- Adapter between a slotted aluminium rail and a bottle gripper that hangs under it. Datum: the gripper's centre, x along the rail.
- Above: a rail 80 mm wide. Its two slots run along x at y ±20 and take M8 sliding nuts, so each gripper can be shifted to suit the bottles' pitch.
- Below: a round gripper body, 110 mm across and 60 mm high, with three through holes for M6 × 70 screws on an 84 mm circle, one of them at −90°.
- The plate is fixed to the rail first; the gripper is then screwed to it from below.
- It carries 20 kg of bottle and about 2.5 kg of gripper. Sideways acceleration adds a tilting moment of some 40 N m.
- Neighbouring grippers hang 280 mm away.
- Eight a robot, 2,400 a year, in a wet hall.

With 2,400 a year and a payload to guard, I want a light flat part with little work in it: 6061-T6 plate, laser cut, drilled and tapped in a jig, then anodised.

The M6 screws have 10 mm left beyond the gripper's body, so the plate is 10 mm thick and tapped right through. That uses the whole screw and needs no nuts.

Two M8 screws hold it to the rail, one in each slot, at (−62, −20) and (62, 20). Set diagonally they resist tilting both ways. Across the slots they lie 40 mm apart, so 40 N m puts no more than 1 kN on a screw. They also lie 65 mm from the centre, which leaves their heads more than 3 mm clear of the gripper's body.

That sets the length at 146 mm. The width is the gripper's own 110 mm.

CAD program (build123d, mm):

```python
"""Chuck plate."""

import math
from functools import cache
from typing import NamedTuple
from build123d import *

BOTTOM = (0, 0, -1)
PITCH = {3: 0.5, 4: 0.7, 5: 0.8, 6: 1, 8: 1.25, 10: 1.5, 12: 1.75, 16: 2, 20: 2.5, 24: 3}
CLEAR = {3: 3.4, 4: 4.5, 5: 5.5, 6: 6.6, 8: 9, 10: 11, 12: 13.5, 16: 17.5}
LEAD_IN = 0.8  # chamfer at seats


class Bore(NamedTuple):
    """A seat: steps of (diameter, depth) from its mouth inward; the first `fits` of them are finished to size, behind a lead-in of that cone angle."""
    at: tuple
    out: tuple
    steps: list
    fits: int = 1
    cone: int = 90


class Holes(NamedTuple):
    """Drilled holes; with a pitch they are tapped to the depth."""
    spots: list
    out: tuple
    d: float
    depth: float
    pitch: float = 0
    through: bool = False
    reamed: bool = False


def tapped(spots, out, m, depth, through=False):
    return Holes(spots, out, m, depth, PITCH[m], through)


def polar(length, angle, z=0):
    return Vector(length * math.cos(math.radians(angle)), length * math.sin(math.radians(angle)), z)


def ring(d, angles, z=0):
    """Places on a circle; a count gives them evenly, half a step off the x axis."""
    angles = [360 * (k + 0.5) / angles for k in range(angles)] if isinstance(angles, int) else angles
    return [Pos(polar(d / 2, a, z)) for a in angles]


def spots(places, on=Location()):
    return [(on * place).position for place in places]


RAIL_SLOT = 20
CHUCK_PLATE, CHUCK_PLATE_SCREWS = (146, 110, 10), [Pos(-62, -RAIL_SLOT), Pos(62, RAIL_SLOT)]
CHUCK_SCREWS = ring(84, 3)


def rounded(corners, radius):
    """A polygon with rounded corners; a corner may give its own radius as a third number."""
    with BuildSketch() as outline:
        with BuildLine():
            Polyline(*[tuple(c)[:2] for c in corners], close=True)
        make_face()
        for x, y, *own in corners:
            if (own or [radius])[0]:
                fillet(outline.vertices().sort_by_distance((x, y, 0))[0], (own or [radius])[0])
    return outline.sketch


def plate_outline(length, width, radius, at=(0, 0)):
    return rounded([(at[0] + i * length / 2, at[1] + j * width / 2) for i, j in ((-1, -1), (1, -1), (1, 1), (-1, 1))], radius)


def revolved(points):
    """A body of revolution about z from (radius, z) points."""
    with BuildPart() as body:
        with BuildSketch(Plane.XZ):
            with BuildLine():
                Polyline(*points, close=True)
            make_face()
        revolve(axis=Axis.Z)
    return body.part


def facing(at, out):
    return Location(Plane(at, x_dir=(0, 0, 1) if out[0] else (1, 0, 0), z_dir=out))


def drill_size(holes):
    """Diameter and depth of the drilled hole: a tap drill goes three pitches beyond the thread."""
    return round(holes.d - holes.pitch - 0.3 * holes.reamed + 0.001, 1), holes.depth + (1 if holes.through else 3 * holes.pitch + 2 * holes.reamed)


def machine(cuts):
    """Takes the seats and holes of a list out of the part that is being built."""
    for cut in cuts:
        if isinstance(cut, Bore):
            mouth, lead, flare = cut.steps[0][0] / 2, LEAD_IN * bool(cut.fits), math.tan(math.radians(cut.cone / 2))
            tops = [lead / flare, *(depth for _, depth in cut.steps)]
            walls = [p for (d, depth), top in zip(cut.steps, tops) for p in ((d / 2, -top), (d / 2, -depth))]
            add(facing(cut.at, cut.out) * revolved([(0, 1), (mouth + lead + flare * bool(lead), 1), *walls, (0, -tops[-1])]), mode=Mode.SUBTRACT)
        elif isinstance(cut, Holes):
            d, deep = drill_size(cut)
            thread = [(cut.d / 2, -cut.depth), (d / 2, -cut.depth)] if d < cut.d else []
            end = [(cut.d / 2, -deep), (0, -deep)] if cut.through else [*thread, (d / 2, -deep), (0, -deep - 0.3 * d)]
            hole = revolved([(0, 1), (cut.d / 2, 1), *end])
            add([facing(at, cut.out) * hole for at in cut.spots], mode=Mode.SUBTRACT)


def flat_piece(outline, thickness, openings=(), rounds=(), holes=()):
    """A cut plate: openings are outlines, rounds are (places, diameter), and holes are drilled afterwards."""
    with BuildPart() as piece:
        with BuildSketch():
            add(outline)
            for opening in openings:
                add(opening, mode=Mode.SUBTRACT)
            for places, d in rounds:
                with Locations(*places):
                    Circle(d / 2, mode=Mode.SUBTRACT)
        extrude(amount=thickness)
        machine(holes)
    return piece.part


def threads_through(places, m, thickness):
    return tapped(spots(places), BOTTOM, m, thickness, True)


CHUCK_TURN = Rot(0, 0, 90)
CHUCK_PLATE_HOLES = [threads_through([CHUCK_TURN * at for at in CHUCK_SCREWS], 6, CHUCK_PLATE[2]), Holes(spots(CHUCK_PLATE_SCREWS), BOTTOM, CLEAR[8], CHUCK_PLATE[2], through=True)]


@cache
def make_chuck_plate():
    return flat_piece(plate_outline(*CHUCK_PLATE[:2], 10), CHUCK_PLATE[2], holes=CHUCK_PLATE_HOLES)


result = make_chuck_plate()
```
